A 26 mm torch cable runs through a robot's hollow forearm drive and must not touch the fast-turning input. Your part guards it, turns with the output, and leaves a clear 40 mm passage.

Measure along the axis from the output's face, forward positive. The input's bore is 46 mm, from -76 to -4, and turns at up to 2,750 rpm. A fixed cover has a 46 mm hole from -84 to -80; guard the cable through that too. The output has a 55 mm bore that opens at -3 into a wider recess. A steel spindle is screwed on there. From its end at -2.5 it has a 58.5 mm recess to -0.5, then a 44 mm bore to 9.5, then 40 mm.

The cable slides and twists inside. The part must stay put and quiet for years. 400 a year.

Between the 40 mm passage and the 46 mm bore there are 3 mm of radius for wall and running gap. I make the tube 43.7 mm outside, which leaves a 1.85 mm wall and 1.15 mm of air to the input.

Acetal suits a cable that rubs: it is slippery, needs no grease and won't cut the jacket. The tube is turned from acetal stock.

It runs from -88 to 9, so it stands 4 mm out of the cover and the cable never meets the cover's edge. The front end is 44.08 mm in the spindle's 44 mm bore. That light press keeps it from rattling, but I don't trust a press in plastic to hold for years. A collar, 58 mm across and 2 mm thick, sits in the spindle's recess, and the output's 55 mm bore is too small to let it out. Both mouths have 0.5 mm chamfers.

The part in build123d (millimetres):

```python
"""Guide tube. Its z runs forward along the axis, with the output's face at z = 132."""

from build123d import *

LEAD_IN = 0.5


def contour(steps, inside=False, chamfer=LEAD_IN):
    """(radius, z) along a row of steps (diameter, from, to), with a chamfer on each corner that stands out."""
    points, into = [], 1 if inside else -1
    for k, (diameter, start, end) in enumerate(steps):
        radius = diameter / 2
        for z, other, along in ((start, k - 1, 1), (end, k + 1, -1)):
            drop = (steps[other][0] / 2 - radius) * into if 0 <= other < len(steps) else 9
            size = min(chamfer, drop / 2, (end - start) / 3)
            points += [(radius + into * size, z), (radius, z + along * size)][::along] if size > 0.1 else [(radius, z)]
    return points


def section(outside, bores=(), chamfer=LEAD_IN):
    """Half the section of a round piece, on the XZ plane."""
    inner = contour(bores, True, chamfer) if bores else [(0, outside[0][1]), (0, outside[-1][2])]
    return Face(Wire.make_polygon([(radius, 0, z) for radius, z in contour(outside, False, chamfer) + inner[::-1]]))


def machine(cuts):
    """Takes the features off the part that is being built."""
    for cut in cuts:
        add(cut.solids(), mode=Mode.SUBTRACT, clean=False)


J4_OUTPUT = 132
PASSAGE = 40
GUIDE_TUBE = (44, PASSAGE, 44, 141)  # outside, bore, from, to
GUIDE_COLLAR = (58, J4_OUTPUT - 2.5, J4_OUTPUT - 0.5)  # shut in between the reducer and the spindle
GUIDE_OUTSIDE, GUIDE_BORES = [(GUIDE_TUBE[0] - 0.3, GUIDE_TUBE[2], GUIDE_COLLAR[1]), GUIDE_COLLAR, (GUIDE_TUBE[0] + 0.08, GUIDE_COLLAR[2], GUIDE_TUBE[3])], [GUIDE_TUBE[1:]]
outside = GUIDE_OUTSIDE
bores = GUIDE_BORES
cuts = ()
chamfer = LEAD_IN

with BuildPart() as piece:
    revolve(section(outside, bores, chamfer), Axis.Z)
    machine(cuts)

result = piece.part
```
